A person inside a greenhouse draws its door shut with this part, often in gloves.

- It sits on the flat inner face of the door's upright member, its long axis vertical and its centre line 30 mm from the door's closing edge.
- Two M6 screws, 120 mm apart, go through it and the door into a handle outside. Their heads are 10.5 mm across and lie on this part.
- The frame's stop covers the outermost 9 mm of the door's face when it is shut.
- A latch begins 97 mm below the part's middle.
- Pull: 150 N at the middle of the grip.
- Damp air, bare hands: no sharp edges.
- Yearly need: 600.

The screws are already there, so a hat-shaped strip with a foot under each one is enough. It is 25 mm wide, which at the brief's 30 mm from the closing edge leaves 8.5 mm to the frame's stop, and 144 mm long, so its end stays 25 mm above the latch.

For the hand, 8.5 mm is too little: gloved fingers closed round the grip stand out some 25 mm beside it, about 17 mm too far, and the stop catches them as the door shuts. The door's designer is therefore asked to move its holes for pull and handle from 30 to 55 mm from the closing edge, which leaves 33.5 mm; no pull should be fitted before that. The door's upright is 90 mm wide, so the strip still lies wholly on it and keeps its shape. The model below shows only the strip, without the door or its holes.

The grip is 96 mm wide inside and stands 40 mm off the door, room for a gloved hand. The legs can hardly go further apart: beyond the 3 mm bends, the screw heads have under 1 mm to spare.

Even as a beam free at both ends, the 3 mm grip sees 150 N x 99 mm/4 = 3.7 N·m on 37.5 mm³, or 99 MPa. Galvanised steel sheet takes that and resists the damp, except at its bare cut edges, which may rust in time.

At 600 a year a die doesn't pay. The strip is laser-cut, bent on a brake, then drilled 6.6 mm so that the holes' spacing doesn't depend on the bends. Tips are rounded to 4 mm, and tumbling takes off the burrs.

The part in FreeCAD (millimetres):

```python
"""Inside pull. A hat of strip, back to back with the handle on the same two screws.

Drawn lying down: x runs along its length, which is vertical on the door, and the door's face is z = 0.
"""

import FreeCAD as App
import Part
from FreeCAD import Vector

M6_HOLE = 6.6
BRACKET_T = 3
BRACKET_BEND = 3
BLANK_R = 4
HANDLE_SPAN = 120
PULL_W, PULL_GRIP, PULL_OUT, PULL_L = 25, 96, 40, 144  # the pull on the inside

PULL_SEATS = [(side * HANDLE_SPAN / 2, 0) for side in (-1, 1)]

x_in, x_out, x_tip = PULL_GRIP / 2, PULL_GRIP / 2 + BRACKET_T, PULL_L / 2
corners = [
    (-x_tip, 0), (-x_in, 0), (-x_in, PULL_OUT), (x_in, PULL_OUT), (x_in, 0), (x_tip, 0),
    (x_tip, BRACKET_T), (x_out, BRACKET_T), (x_out, PULL_OUT + BRACKET_T),
    (-x_out, PULL_OUT + BRACKET_T), (-x_out, BRACKET_T), (-x_tip, BRACKET_T),
]
points = [Vector(x, -PULL_W / 2, z) for x, z in corners]
profile = Part.Face(Part.makePolygon(points + points[:1]))
pull = profile.extrude(Vector(0, PULL_W, 0))


def bend_edges(shape):
    """Edges across the strip, without those at its tips."""
    return [
        e for e in shape.Edges
        if abs(e.CenterOfMass.y) < 0.01 and abs(e.CenterOfMass.x) < x_tip - 1
    ]


# inner faces of the bends, then the outer ones
inner = [e for e in bend_edges(pull) if 1 < e.CenterOfMass.z < PULL_OUT + 1]
pull = pull.makeFillet(BRACKET_BEND, inner)
outer = [e for e in bend_edges(pull) if not 1 < e.CenterOfMass.z < PULL_OUT + 1]
pull = pull.makeFillet(BRACKET_BEND + BRACKET_T, outer)

# rounded tips
tips = [
    e for e in pull.Edges
    if abs(e.CenterOfMass.x) > x_tip - 1 and abs(e.CenterOfMass.y) > 1
]
pull = pull.makeFillet(BLANK_R, tips)

holes = [
    Part.makeCylinder(M6_HOLE / 2, 2 * BRACKET_T, Vector(x, y, -BRACKET_T))
    for x, y in PULL_SEATS
]
result = pull.cut(holes)
Part.show(result)
```
